We need a place to hook a spring. It helps lift the drone's landing leg, and pulls with up to 21.2 N from midway between two parallel cranks that swing together through 72°.

The cranks are 4 mm thick, with inner faces 20.8 mm either side of the middle. Each has a plain 3 mm hole for this part, and the second crank is fitted after the part is in place. The spring's hook is 0.8 mm wire, bent to about 5 mm inside. It has to stay in the middle and turn freely as the cranks move. The crew unhooks it whenever the leg comes off. Nothing may stand out beyond the cranks' outer faces. Make it for 8,000 a year.

The cranks already close in from both sides, so the part can be trapped between them with no fastener of its own. It is a plain turned pin in stainless 303, 49.2 mm long.

The body is 5 mm in diameter and ends 0.1 mm short of each crank. Ends of 2.9 mm sit loosely in the 3 mm holes and stop 0.2 mm inside the cranks' outer faces, so nothing sticks out.

In the middle is a groove 2 mm wide and 3.6 mm in diameter. It leaves the hook room to turn, and its walls keep the 0.8 mm wire from wandering toward a crank. The groove is also the most stressed section: 21.2 N at the middle of a 45.6 mm span is 0.24 N m, or 53 MPa, well below the steel's yield.

The part in CadQuery (millimetres):

```python
"""Spring anchor."""

import cadquery as cq

LEG_LUG_HALF = 17.5
CRANK_T = 4
PIN_L = 3.3
CRANK_IN = LEG_LUG_HALF + PIN_L
CRANK_OUT = CRANK_IN + CRANK_T
ANCHOR_D = 5
ANCHOR_END_D = 3

ANCHOR_HALF = [(ANCHOR_END_D / 2 - 0.35, CRANK_OUT - 0.2), (ANCHOR_END_D / 2 - 0.05, CRANK_OUT - 0.5), (ANCHOR_END_D / 2 - 0.05, CRANK_IN - 0.1), (ANCHOR_D / 2, CRANK_IN - 0.1)]
ANCHOR_GROOVE = (3.6, 2)

half = [(0, ANCHOR_HALF[0][1]), *ANCHOR_HALF, (ANCHOR_D / 2, ANCHOR_GROOVE[1] / 2), (ANCHOR_GROOVE[0] / 2, ANCHOR_GROOVE[1] / 2)]
anchor = (
    cq.Workplane("XZ")
    .polyline(half + [(r, -z) for r, z in reversed(half)])
    .close()
    .revolve(360, (0, 0), (0, 1))
)

result = anchor
```
